This arm joins a stabiliser's pan motor to its roll motor and carries battery and electronics. Datum: pan axis at the motor's top; x points backward.

- Below: a dovetail rail, 28 mm wide, 60-degree flanks, 6 mm high, x -21 to 37. The arm slides 31 mm on it and is locked by a 34 mm jaw with an M3 stud.
- Roll motor: 41.5 mm flange, axis 103.5 mm up, back face at x 61. Four M3 screws at 11 mm vertically and 7 mm sideways from the axis.
- Battery: an equal rail stands forward from its front, which is at x 65.5. It slides up to a stop at 74 mm and has a similar jaw.
- Controller: 33.5 x 38.5 mm board, 12 mm deep with its parts, reachable for service; a 9 x 6 mm switch beside it.
- Six wires and a four-core cable go from controller to roll motor; three of the wires end there, the rest pass on through its hollow shaft.
- Battery contact: a 9 x 7 mm block, let 4.5 mm into the face that the battery's rail slides on, at y 5 and 54 mm up. Two supply wires run down from it to controller and switch. A ball catch, 5 mm across and 6 mm long, sits in the same face at y -8.5 and 48 mm up.
- Stops: an M3 set screw at x -15 ends the slide on the pan rail; an M3 screw in the upright's front, at y 17 and 65.5 mm up, ends the roll arm's swing.
- Load: 25 N down, 54 mm ahead of the pan axis.
- Dry outdoor use, 1,000 a year, little tooling money.

One milled 6061-T6 piece keeps both motor axes true without joints, and needs fixtures rather than a casting tool.

The side view is a foot, a 45-degree slope and an upright, 45 mm wide before the jaw seats are cut. The slope is 17.7 mm thick, so the controller fits in a bay 12 mm deep, opened from below. The 5.7 mm floor left there takes the bending: 25 N x 101 mm = 2.5 N m, under 15 MPa counting the floor alone. Room sets this thickness, not strength.

Foot and upright have matching dovetail grooves, each open on one side for its jaw. The upright's groove ends in a shoulder that stops the battery.

The roll motor sits 9.5 mm deep in a 41.6 mm seat, with 3.8 mm of floor for countersunk screws. The head is rounded around it, leaving a 1.7 mm wall. A 5 mm channel takes the wires from the bay up the upright, under the battery.

The model, in build123d:

```python
"""Pan arm."""

import math
from build123d import *

PITCH = {2: 0.4, 2.5: 0.45, 3: 0.5, 4: 0.7, 5: 0.8}
CLEAR = {2: 2.3, 2.5: 2.8, 3: 3.4, 4: 4.5, 5: 5.5}
SINK = {2: 4.48, 3: 6.72}  # ISO 10642
FLANK = 60
RAIL_H, RAIL_LAND, RAIL_HALF = 6, 0.5, 14
CLAMP_H, LIP_GAP, LEDGE = 14, 0.7, 12
JAW_L = 34
JAW_HEEL = 2.1
JAW_PLAY = 0.3
STUD_X = 6
STUD_Z = 9
STUD_TAP = 8.2
NUT_ROOM = (15, 1.6)
MOTOR_HOLES = (11, 7)
SMALL_MOTOR = dict(d=41, yoke=1, stator=35.4, core=7, flange=14.8, back=18.5, flange_d=41.5)
MOTOR_SEAT = 41.6
PAN_KEY_X = -15
ARM_HALF, ARM_FRONT, ARM_LIP_END = 22.5, -43, 0
BATTERY_X = 65.5
UPRIGHT = (BATTERY_X - CLAMP_H, BATTERY_X - LIP_GAP)
SLOPE_X = 25
ROLL_Z, HEAD_UNDER = 103.5, 81.5
PAN_JAW_X, BATTERY_JAW_Z, BATTERY_STOP_Z = -26, 62, 74
CATCH, CATCH_AT = (5, 6), (-8.5, 48)                      # a ball plunger; 6 N draw the 2 N battery past it
DOVETAIL_CUTTER = 12.7
CHANNEL_W, CHANNEL_X, CHANNEL_Z = 5, 53.5, (30, 80.5)
CONTACT, CONTACT_AT = (9, 7, 4.5), (5, 54)
ROLL_STOP = (17, 65.5, 44.8)
BAY, BAY_DEPTH, BAY_SCREWS = (35, 40), 12, (15.5, 18)
FOIL = 0.46
CONTROLLER_DEPTH = 10.5
CONTROLLER_SCREWS, BOARD_PAD = [(-13.5, 0), (13.5, 0)], (8.4, 5)
SWITCH_AT, SWITCH_BODY = (-3, -5.6), (9, 6, 6)
ROLL_BELL_X = 42.5
TOP = (Align.CENTER, Align.CENTER, Align.MAX)
RUN = 1 / math.tan(math.radians(FLANK))
CLAMP_FLOOR_X = BATTERY_X - RAIL_H
CARRIER_X = ROLL_BELL_X + SMALL_MOTOR["back"]
MOTOR_PATTERN = [(sx * MOTOR_HOLES[0], sy * MOTOR_HOLES[1]) for sx in (1, -1) for sy in (1, -1)]


def outline(points, radius=0):
    """A face through the points; radius rounds all corners, or those that a dictionary names by number."""
    with BuildSketch(mode=Mode.PRIVATE) as sketch:
        turn = sum(a[0] * b[1] - a[1] * b[0] for a, b in zip(points, [*points[1:], points[0]]))
        Polygon(*(points if turn > 0 else points[::-1]), align=None)
        for k, r in (radius if isinstance(radius, dict) else dict.fromkeys(range(len(points)), radius)).items():
            if r:
                fillet(sketch.vertices().sort_by_distance((*points[k], 0))[0], r)
    return sketch.sketch


def span(x0, x1, y0, y1, radius=0):
    return outline([(x0, y0), (x1, y0), (x1, y1), (x0, y1)], radius)


def tapped(d, depth):
    """A blind thread with its core hole, down from each location."""
    Cylinder(d / 2, depth, align=TOP, mode=Mode.SUBTRACT)
    Cylinder((d - PITCH[d]) / 2, depth + 2 * PITCH[d], align=TOP, mode=Mode.SUBTRACT)


def bored(d, depth):
    Cylinder(d / 2, depth, align=TOP, mode=Mode.SUBTRACT)


def sunk(d, depth):
    """A clearance hole for a countersunk screw."""
    bored(CLEAR[d], depth)
    Cone(CLEAR[d] / 2, SINK[d] / 2, (SINK[d] - CLEAR[d]) / 2, align=TOP, mode=Mode.SUBTRACT)


def lead_in(d, size=0.3):
    Cone(d / 2, d / 2 + size, size, align=TOP, mode=Mode.SUBTRACT)


def facing(origin, normal, x_dir=None):
    return Location(Plane(origin, x_dir, normal) if x_dir else Plane(origin, z_dir=normal))


def flank_y(half, z):
    return half - (RAIL_H - RAIL_LAND - z) * RUN


def cut_groove(at, half, x0, x1):
    """The dovetail groove of a clamp, open toward the jaw."""
    section = outline([(-30, -1), (flank_y(half, -1), -1), (flank_y(half, RAIL_H), RAIL_H), (-30, RAIL_H)])
    extrude(at * (Plane.YZ.offset(x0) * section), x1 - x0, mode=Mode.SUBTRACT)


def cut_jaw_seat(at, half, x0, x1, stud=True):
    """The ledge that a jaw hooks over, and the thread of its stud."""
    side, heel = JAW_PLAY - half, JAW_HEEL - half
    section = outline([(-30, -1), (side, -1), (side, LEDGE), (heel, LEDGE), (heel, CLAMP_H + 8), (-30, CLAMP_H + 8)])
    extrude(at * (Plane.YZ.offset(x0) * section), x1 - x0, mode=Mode.SUBTRACT)
    if stud:
        with Locations(at * facing((STUD_X, side, STUD_Z), (0, -1, 0))):
            tapped(3, STUD_TAP)


def contact_face(play=0):
    return span(-CONTACT[0] / 2 - play, CONTACT[0] / 2 + play, -CONTACT[1] / 2 - play, CONTACT[1] / 2 + play, 1.7)


PAN_CLAMP = Pos(PAN_JAW_X, 0, 0)
BATTERY_CLAMP = facing((BATTERY_X, 0, BATTERY_JAW_Z), (-1, 0, 0), (0, 0, 1))
BAY_MIDDLE = (SLOPE_X + RAIL_H + CLAMP_FLOOR_X) / 2
BAY_FACE = facing((BAY_MIDDLE, 0, BAY_MIDDLE - SLOPE_X), (1, 0, -1), (1, 0, 1))
BAY_PATTERN = [(sx * BAY_SCREWS[0], sy * BAY_SCREWS[1]) for sx in (1, -1) for sy in (1, -1)]
SWITCH_FACE = BAY_FACE * facing((SWITCH_AT[0], ARM_HALF, SWITCH_AT[1]), (0, 1, 0), (1, 0, 0))
ROLL_CARRIER = facing((ROLL_BELL_X, 0, ROLL_Z), (1, 0, 0), (0, 0, -1))
CHANNEL_COVER_Z = (36, BATTERY_STOP_Z - 2)


def notched(length, width, notch, radius):
    """A rectangle with its corners taken out."""
    x, y, a, b = length / 2, width / 2, length / 2 - notch, width / 2 - notch
    return outline([(a, -y), (a, -b), (x, -b), (x, b), (a, b), (a, y), (-a, y), (-a, b), (-x, b), (-x, -b), (-a, -b), (-a, -y)], radius)


def channel_cover_face(play=0):
    half = CHANNEL_W / 2 + 1.5 + play
    with BuildSketch(mode=Mode.PRIVATE) as sketch:
        add(span(-half, half, CHANNEL_COVER_Z[0] - play, CHANNEL_COVER_Z[1] + play, 1.7))
        if not play:
            add(Pos(*CONTACT_AT) * contact_face(0.3), mode=Mode.SUBTRACT)
    return sketch.sketch


def head_cover_face(play=0):
    with BuildSketch(mode=Mode.PRIVATE) as sketch:
        with Locations((0, ROLL_Z)):
            Circle(7 + play)
        add(span(-3.3 - play, 3.3 + play, CHANNEL_Z[1] + 0.5 - play, ROLL_Z, 1.7))
    return sketch.sketch


def switch_face(play=0):
    return span(-SWITCH_BODY[0] / 2 - play, SWITCH_BODY[0] / 2 + play, -SWITCH_BODY[1] / 2 - play, SWITCH_BODY[1] / 2 + play, 1.7)


front, back = UPRIGHT
top = ROLL_Z + ARM_HALF
with BuildPart() as arm:
    side = [(ARM_FRONT, LIP_GAP), (ARM_LIP_END, LIP_GAP), (ARM_LIP_END, RAIL_H), (SLOPE_X + RAIL_H, RAIL_H), (back, back - SLOPE_X), (back, top),
            (front, top), (front, front), (CLAMP_H, CLAMP_H), (ARM_FRONT, CLAMP_H)]
    extrude(Plane.XZ * outline(side, {4: 15, 7: 22, 8: 22}), ARM_HALF, both=True)
    with BuildSketch(Plane.YZ.offset(front - 1)):
        add(span(-30, 30, ROLL_Z, top + 1))
        add(span(-30, -ARM_HALF + 8, HEAD_UNDER, HEAD_UNDER + 8))
        with Locations((0, ROLL_Z)):
            Circle(ARM_HALF, mode=Mode.SUBTRACT)
        with Locations((-ARM_HALF + 8, HEAD_UNDER + 8)):
            Circle(8, mode=Mode.SUBTRACT)
    extrude(amount=CLAMP_H + 1, mode=Mode.SUBTRACT)
    fillet(arm.edges().filter_by(Axis.Z).group_by(Axis.X)[0].sort_by(Axis.Y)[-1], 4)
    cut_groove(PAN_CLAMP, RAIL_HALF, -JAW_L, ARM_LIP_END - PAN_JAW_X + 1)
    cut_jaw_seat(PAN_CLAMP, RAIL_HALF, -JAW_L, JAW_L / 2 + 6)
    stop = BATTERY_STOP_Z - BATTERY_JAW_Z
    cut_groove(BATTERY_CLAMP, RAIL_HALF, -40, stop)
    with Locations(BATTERY_CLAMP * Pos(stop, flank_y(RAIL_HALF, RAIL_H) - DOVETAIL_CUTTER / 2, RAIL_H)):  # run-out of the groove
        Cone(DOVETAIL_CUTTER / 2 - RAIL_H * RUN, DOVETAIL_CUTTER / 2, RAIL_H, align=TOP, mode=Mode.SUBTRACT)
    cut_jaw_seat(BATTERY_CLAMP, RAIL_HALF, -JAW_L / 2 - 0.5, HEAD_UNDER - BATTERY_JAW_Z)
    extrude(BATTERY_CLAMP * span(stop - 5, HEAD_UNDER - BATTERY_JAW_Z, -ARM_HALF, 3.7 - RAIL_HALF), RAIL_H, mode=Mode.SUBTRACT)
    with Locations((PAN_KEY_X, 0, CLAMP_H)):
        bored(3, CLAMP_H)
    with Locations(facing((front, 0, ROLL_Z), (-1, 0, 0))):
        bored(MOTOR_SEAT, CARRIER_X - front)
        lead_in(MOTOR_SEAT)
        bored(NUT_ROOM[0], CARRIER_X - front + NUT_ROOM[1])
        bored(11, CLAMP_H)
    with Locations(facing((CLAMP_FLOOR_X, *CATCH_AT), (1, 0, 0))):
        bored(CATCH[0] + 0.1, CATCH[1] + 0.1)
    with Locations(ROLL_CARRIER * Pos(0, 0, back - ROLL_BELL_X)):
        with Locations(*MOTOR_PATTERN):
            sunk(3, back - CARRIER_X)
    with Locations(facing((front, *ROLL_STOP[:2]), (-1, 0, 0))):
        tapped(3, 7.2)
    half = CHANNEL_W / 2
    extrude(Plane.YZ.offset(CHANNEL_X) * span(-half, half, *CHANNEL_Z, 2), CLAMP_H, mode=Mode.SUBTRACT)
    extrude(Plane.YZ.offset(CARRIER_X) * span(-half, half, CHANNEL_Z[1] - 4, ROLL_Z), 6, mode=Mode.SUBTRACT)
    extrude(Plane.YZ.offset(CLAMP_FLOOR_X) * Pos(*CONTACT_AT) * contact_face(0.03), -CONTACT[2], mode=Mode.SUBTRACT)
    extrude(Plane.YZ.offset(CLAMP_FLOOR_X) * channel_cover_face(0.15), -FOIL - 0.1, mode=Mode.SUBTRACT)
    extrude(Plane.YZ.offset(back) * head_cover_face(0.15), -FOIL - 0.1, mode=Mode.SUBTRACT)
    with BuildPart(mode=Mode.SUBTRACT):
        extrude(BAY_FACE * notched(*BAY, 4.6, 2.1), -BAY_DEPTH)
        with Locations(*[BAY_FACE * Pos(x, y, -CONTROLLER_DEPTH) for x, y in CONTROLLER_SCREWS]):
            Box(*BOARD_PAD, 2, align=TOP, mode=Mode.SUBTRACT)
    with Locations(*[BAY_FACE * Pos(x, y, -CONTROLLER_DEPTH) for x, y in CONTROLLER_SCREWS]):
        tapped(2, 4.5)
    with Locations(*[BAY_FACE * Pos(x, y) for x, y in BAY_PATTERN]):
        tapped(2, 5)
    extrude(SWITCH_FACE * switch_face(), -4, mode=Mode.SUBTRACT)

result = arm.part
```
